A tailless drone that balances 260 mm behind its nose keeps straight by two upright surfaces at the rear of its wings, and this is one of them, the same for left and right. It slides forward into a socket in the wing, at y 423 to 460 and z 109 to 128 (mm aft of the nose, and up from a datum), whose roof, 1.5 mm thick, reaches in at z 127. A hairpin of 1.5 mm spring wire stiffens it: the bare nose, at y 426 and z 119, plugs into the socket, where a magnet holds it, so the wire is of magnetic steel, and the legs run out above and below the wing. Air loads are about 2 N sideways; rough landings are normal, it must pack within 220 mm, and 300 are needed a year.

The fin will be knocked about, so it should bend and be cheap to replace. I make it of bead foam with the wire inside: the foam gives the shape, the wire the stiffness. But for the wire's slit it is symmetric about its middle plane, so the two halves of one mould part there and serve both sides.

Both blades sweep back from the socket. The lower tip lies near y 590, and area so far behind the balance point steers better. The whole fin is 200 mm tall, which packs.

It is 7 mm thick at the wing, leaving at most 2.7 mm of foam on each side of the wire, and thins to 3.4 mm at the tips. The rear edge stays at least 3.1 mm thick, because the beads do not fill less.

For the same reason the fin isn't moulded round its wire: the foam beside it would be 0.4 mm too thin at best, and at the end of the upper leg only 1.3 mm would be left. The fin is moulded without the wire, then slit with a knife from one face along the wire's line, to 0.75 mm past the middle plane, and the wire is glued into the slit. That is 4.2 mm deep at the wing but only 2.8 mm at the end of the upper leg, so the knife's stop runs on a flat template over the fin, not on the foam. The model has the slit 0.2 mm wide, for the glue, with the wire's room at its bottom.

A slit 2.1 mm high takes the socket's roof. In front the foam is cut back to a flat at y 442, so the wire's nose stands out to plug in.

The model, in CadQuery:

```python
"""Fin. Foam, moulded whole, then slit from one face for its wire spar; x = 0 is its middle plane."""

import math
import cadquery as cq

LEFT, RIGHT = 1, -1
BOND = 0.2  # glue line, and the play of sintered pieces
FIN_WIRE_D, FIN_WIRE_R, FIN_NOSE_Y, FIN_NOSE_Z, FIN_FLAT_Y = 1.5, 3, 426, 119, 442
FIN_LOWER_LEG, FIN_UPPER_LEG = (15, 50, 112), (34, 47, 76)  # each one's straight run, its bend, and its length beyond
FIN_ROWS = [
    (589, 0, 593, 2, 3.4), (560, 0, 587, 13, 4), (528, 7, 577, 28, 4.5), (500, 22, 567, 47, 5), (479, 46, 557, 69, 5.5), (460, 77, 547, 96, 6.5),
    (441, 104, 540, 122, 7), (434, 122, 535, 145, 7),
    (452, 148, 532, 163, 6.5), (485, 176, 533, 180, 5), (518, 194, 537, 192, 4), (537, 200, 541, 199, 3.4),  # top
]
FIN_SECTION = ((0, 0), (0.02, 0.45), (0.1, 0.8), (0.33, 1), (0.65, 0.82), (1, 0.35))  # share of the chord, share of the thickness
FIN_EDGE = 3.1  # the thinnest that foam fills
FIN_SOCKET_W, FIN_SOCKET_Y, FIN_SOCKET_Z, FIN_SOCKET_ROOF = 9, (423, 436, 460), (109.5, 114, 128), 1.5


def faired(points, s):
    """The point at s of the cubic B-spline that these points control; it starts at the first and ends at the last."""
    k = max(min(int(s), len(points) - 2), 0)
    t = s - k
    padded = [[2 * a - b for a, b in zip(*points[:2])], *points, [2 * b - a for a, b in zip(*points[-2:])]]
    weights = ((1 - t) ** 3, 3 * t**3 - 6 * t**2 + 4, -3 * t**3 + 3 * t**2 + 3 * t + 1, t**3)
    return tuple(sum(v * w for v, w in zip(values, weights)) / 6 for values in zip(*padded[k:k + 4]))


def block(x, y, z):
    """A box between two values on each axis."""
    size = [abs(b - a) for a, b in (x, y, z)]
    return cq.Workplane("XY", origin=(min(x), min(y), min(z))).box(*size, centered=False)


def about(middle, width):
    return middle - width / 2, middle + width / 2


def polar(radius, degrees, centre=(0, 0)):
    return centre[0] + radius * math.cos(math.radians(degrees)), centre[1] + radius * math.sin(math.radians(degrees))


def fin_loft():
    places = [math.copysign(math.sqrt(t), side) for side in (RIGHT, LEFT) for t, _ in FIN_SECTION[::side]]
    parameters = sorted(set(places))
    sections = []
    for k in range(2 * len(FIN_ROWS) - 1):
        y0, z0, y1, z1, thickness = faired(FIN_ROWS, k / 2)
        front, chord = cq.Vector(0, y0, z0), cq.Vector(0, y1 - y0, z1 - z0)
        half = lambda t, f: max(f * thickness, FIN_EDGE * (t > 0.5)) / 2
        flank = lambda side: [front + chord * t + cq.Vector(side * half(t, f), 0, 0) for t, f in FIN_SECTION]
        points = flank(RIGHT)[:0:-1] + flank(LEFT)
        sections.append(cq.Wire.assembleEdges([
            cq.Edge.makeSpline(points, parameters=parameters),
            cq.Edge.makeLine(points[-1], points[0]),
        ]))
    return cq.Workplane(obj=cq.Solid.makeLoft(sections))


def fin_wire_start():
    """The end of the lower leg, and the way in which the wire runs from there."""
    run, bend, length = FIN_LOWER_LEG
    knee = polar(FIN_WIRE_R, 90 - bend, (FIN_NOSE_Y + FIN_WIRE_D / 2 + FIN_WIRE_R + run, FIN_NOSE_Z - 2 * FIN_WIRE_R))
    return cq.Plane(origin=(0, *polar(length, -bend, knee)), xDir=(0, *polar(1, 270 - bend)), normal=(0, *polar(1, 180 - bend)))


def fin_wire_bends():
    """From the end of the lower leg: each straight length, and the bend that follows it."""
    (lower_run, lower_bend, lower_l), (upper_run, upper_bend, upper_l) = FIN_LOWER_LEG, FIN_UPPER_LEG
    return (lower_l, lower_bend), (lower_run, -180), (upper_run, upper_bend), (upper_l, 0)


def fin_wire_line(aside=0):
    """The middle line of the wire, drawn in y and z, or a line that runs beside it."""
    start = fin_wire_start()
    at, way = (start.origin.y, start.origin.z), 180 - FIN_LOWER_LEG[1]
    path = cq.Workplane("YZ").moveTo(*polar(aside, way + 90, at))
    for length, bend in fin_wire_bends():
        at = polar(length, way, at)
        path = path.lineTo(*polar(aside, way + 90, at))
        if bend:
            inward = math.copysign(90, bend)
            centre = polar(FIN_WIRE_R, way + inward, at)
            middle = polar(FIN_WIRE_R, way + bend / 2 - inward, centre)
            at = polar(FIN_WIRE_R, way + bend - inward, centre)
            path = path.threePointArc(polar(aside, way + bend / 2 + 90, middle), polar(aside, way + bend + 90, at))
            way += bend
    return path.wire().val()


def make_fin_spar():
    """Spring wire."""
    return cq.Workplane(fin_wire_start()).circle(FIN_WIRE_D / 2).sweep(fin_wire_line(), transition="transformed")


def fin_wire_slit():
    """The knife's cut from one face to the wire's room, through which the wire is glued in after moulding."""
    left, right = (fin_wire_line(side * BOND / 2) for side in (LEFT, RIGHT))
    outline = cq.Wire.assembleEdges([
        *left.Edges(),
        cq.Edge.makeLine(left.endPoint(), right.endPoint()),
        *right.Edges(),
        cq.Edge.makeLine(right.startPoint(), left.startPoint()),
    ])
    return cq.Workplane(obj=cq.Solid.extrudeLinear(outline, [], cq.Vector(FIN_SOCKET_W / 2, 0, 0)))


def fin_blank():
    """The fin, with the slit that takes the roof of its socket, and the flat from which the spar stands out."""
    (front, _, rear), (_, step, top) = FIN_SOCKET_Y, FIN_SOCKET_Z
    return (
        fin_loft()
        .cut(block(about(0, FIN_SOCKET_W), (front, rear + 0.5), about(top - FIN_SOCKET_ROOF / 2, FIN_SOCKET_ROOF + 3 * BOND)))
        .cut(block(about(0, FIN_SOCKET_W), (front, FIN_FLAT_Y), (step - 2, top)))
    )


result = fin_blank().cut(make_fin_spar()).cut(fin_wire_slit())
```
